Holds the planetary gears and wheel bearings of a combat robot's drive. z = 0 is its mounting face on a steel bracket, outward positive.

- Bracket: four M4 screws at 45° and two 3 mm dowels at 0°, all on a 52 mm circle.
- Ring gear: 42 mm, z = 0.5 to 21.5, then a 1.5 mm retainer. Two lugs, 5.9 mm across, sit at radius 21, at 90° to the dowels, up to z = 14.5. They take 3.5 N m and must not rattle.
- Two bearings, 28 × 8 mm, z = 23 to 39, slide in from the bracket side and must not leave outward.
- The wheel hub has a 22 mm boss from z = 39.5 and a 50 mm flange at z = 42. The wheel's dish, 86 mm inside, starts at z = 27.
- A landing puts 1000 N across the axle at z = 43.5.
- Two a year.

Gears and bearings must share one axis, so both bores are cut from the mounting side in a single chucking. At two pieces that means turning, from 6061-T6 bar.

The 42 mm gear bore runs to z = 23 and the 28 mm bearing seat to z = 39. A lip with a 24 mm bore stops the bearings and clears the hub's boss by 1 mm all round.

Outside, a 65 × 6 mm flange meets the bracket. The 60 mm body ends at z = 27, where the wheel begins. A 36 mm nose carries on into the dish and stops at z = 41, 1 mm short of the hub's flange. A shallow groove runs round the body.

Two slots, 6 mm wide and 15 deep, take the lugs at 3.5 / 0.042 = 83 N each. A radial M5 set screw at z = 11 presses on one lug against rattle.

The landing pulls about 400 N on each of the two upper or lower M4 screws. Their threads are 11 mm deep.

CAD program (CadQuery, mm):

```python
"""Gear housing."""

from math import cos, radians, sin
import cadquery as cq

M4 = 4
M5 = 5
HOUSING_FLANGE, HOUSING_FLANGE_L, HOUSING_D, HOUSING_PCD, SET_SCREW_Z = 65, 6, 60, 52, 11
GROOVE_Z, GROOVE_W, GROOVE_D = 16, 2, 58
HOUSING_BODY_L, HOUSING_NOSE, HOUSING_L, HOUSING_LIP = 27, 36, 41, 24
HOUSING_TAP = 11
HOUSING_DRILL = 14
DOWEL = 3
DOWEL_REAM = 6
DOWEL_DRILL = 8
LEAD_IN = 0.5
RING_D = 42
RING_L = 21
LUG_SLOT = 6
LUG_SLOT_L = 15
THRUST_T = 0.5
RETAINER_T = 1.5
RETAINER_Z = THRUST_T + RING_L
BEARING_Z = RETAINER_Z + RETAINER_T
BEARING_D = 28
BEARING_W = 8
HUB_Z = BEARING_Z + 2 * BEARING_W
BEARING_SEAT = BEARING_D + 0.01
DOWEL_PRESS = DOWEL - 0.02
SIDES = (1, -1)


def polar(radius, angle):
    return (radius * cos(radians(angle)), radius * sin(radians(angle)))


HOUSING_SCREWS = [polar(HOUSING_PCD / 2, 45 + 90 * k) for k in range(4)]
DOWELS = [(s * HOUSING_PCD / 2, 0) for s in SIDES]


def turned(profile):
    """A half section (radius, z) turned about the z axis."""
    return cq.Workplane("XZ").polyline(profile).close().revolve(360, (0, 0, 0), (0, 1, 0))


def blind_hole(d, depth, drill, drill_depth):
    """A tapped or reamed hole from z = 0 upward, with its drill's point."""
    return turned([(0, 0), (d / 2, 0), (d / 2, depth), (drill / 2, depth), (drill / 2, drill_depth), (0, drill_depth + 0.3 * drill)])


c = LEAD_IN
housing = turned([(RING_D / 2 + c, 0), (HOUSING_FLANGE / 2 - c, 0), (HOUSING_FLANGE / 2, c), (HOUSING_FLANGE / 2, HOUSING_FLANGE_L - c),
                  (HOUSING_FLANGE / 2 - c, HOUSING_FLANGE_L), (HOUSING_D / 2, HOUSING_FLANGE_L), (HOUSING_D / 2, HOUSING_BODY_L - c),
                  (HOUSING_D / 2 - c, HOUSING_BODY_L), (HOUSING_NOSE / 2, HOUSING_BODY_L), (HOUSING_NOSE / 2, HOUSING_L - c),
                  (HOUSING_NOSE / 2 - c, HOUSING_L), (HOUSING_LIP / 2, HOUSING_L), (HOUSING_LIP / 2, HUB_Z), (BEARING_SEAT / 2, HUB_Z),
                  (BEARING_SEAT / 2, BEARING_Z + c), (BEARING_SEAT / 2 + c, BEARING_Z), (RING_D / 2, BEARING_Z), (RING_D / 2, c)])
groove = cq.Workplane("XY", origin=(0, 0, GROOVE_Z)).circle(HOUSING_D).circle(GROOVE_D / 2).extrude(GROOVE_W)
# for the ring gear's lugs
lug_slot = cq.Workplane("XY").slot2D(RING_D + LUG_SLOT, LUG_SLOT, 90).extrude(LUG_SLOT_L)
tapped = blind_hole(M4, HOUSING_TAP, M4 - 0.7, HOUSING_DRILL)
reamed = blind_hole(DOWEL_PRESS, DOWEL_REAM, DOWEL - 0.2, DOWEL_DRILL)
set_screw = cq.Workplane("XZ", origin=(0, 0, SET_SCREW_Z)).circle(M5 / 2).extrude(-HOUSING_D)

housing = housing.cut(groove).cut(lug_slot)
for x, y in HOUSING_SCREWS:
    housing = housing.cut(tapped.translate((x, y, 0)))
for x, y in DOWELS:
    housing = housing.cut(reamed.translate((x, y, 0)))
housing = housing.cut(set_screw)

result = housing
```
